On a drone, four control surfaces are each turned by a short pushrod, and each needs a lever on its flat underside; 800 a year, one shape for all. Take as datum the point on the underside straight below the hinge line. The pushrod's pin, 2 mm in diameter, sits 12 mm ahead of it and 14 mm below, in a clevis with a slot of 3.2 mm. Behind the datum the underside is free for bonding over at least 35 mm. The servo can push or pull with 123 N at its peak, and reverses all day in flight. Play at the pin shakes the surface, and the lever works in rain and from -40 to +50 °C.

The pin lies ahead of the hinge line and the bonding area behind it, so the lever is a leaning blade on a foot. It is printed in PETG, standing on that foot.

The foot is 12 × 22 mm and 1.8 mm thick. At 123 N the pull 14 mm below it makes 1.7 N m, which loads the glue with about 1.8 MPa at the foot's ends.

The blade is 3 mm thick, to fill the clevis with 0.2 mm of play in all. It widens from the eye to some 19 mm at the foot, where the bending is greatest. But it leans, and with a straight rear edge it would be only 8.6 mm deep there, square to its length. 123 N at a lever of 9.3 mm would make 1.14 N m, or 31 MPa, and the pull along the blade would add 4 MPa. Printed PETG breaks at some 40 to 50 MPa, and at less when it is warm or the load reverses, so such a blade would be too weak. Its rear edge is therefore filled out to a corner 8 mm behind the datum and 14 mm below it. That makes the blade 14 mm deep beside the foot, where 123 N at a lever of 9 mm now makes 1.1 N m, or 11 MPa, and about 13 MPa with the pull. The eye is 6 mm across; beside the hole, 4 × 3 mm of plastic carries the pull at about 10 MPa. Its hole is reamed to 2.03 mm, because a printed hole would be too rough and loose for a pin that must not rattle.

The model, in build123d:

```python
"""Horn."""

from build123d import *

PIN_PLAY = 0.03
HORN_HOLE = (-12, -14)
LINK_PIN = 2


def along(at, way):
    """A place whose z axis points that way."""
    return Plane(origin=at, z_dir=way).location


def bore(*holes):
    """Drills the piece being built. Each hole is a place on its face, a diameter and a depth."""
    if holes:
        add([Solid.make_cylinder(d / 2, depth + 2, Plane(place * Pos(0, 0, -depth))) for place, d, depth in holes], mode=Mode.SUBTRACT)


HORN_HOLES = [(along((1.5, *HORN_HOLE), (1, 0, 0)), LINK_PIN + PIN_PLAY, 3.6)]

with BuildPart() as horn:
    with Locations((0, 12, 0)):
        Box(12, 22, 1.8, align=(Align.CENTER, Align.CENTER, Align.MAX))
    with BuildSketch(Plane.YZ):
        # The corner behind the pin keeps the leaning blade deep beside its foot
        Polygon((1, -1), (HORN_HOLE[0] - 2.2, HORN_HOLE[1] + 2), (HORN_HOLE[0] + 1, HORN_HOLE[1] - 2.8), (8, HORN_HOLE[1]), (20, -1), align=None)
        with Locations(HORN_HOLE):
            Circle(3)
    extrude(amount=1.5, both=True)
    bore(*HORN_HOLES)

result = horn.part
```
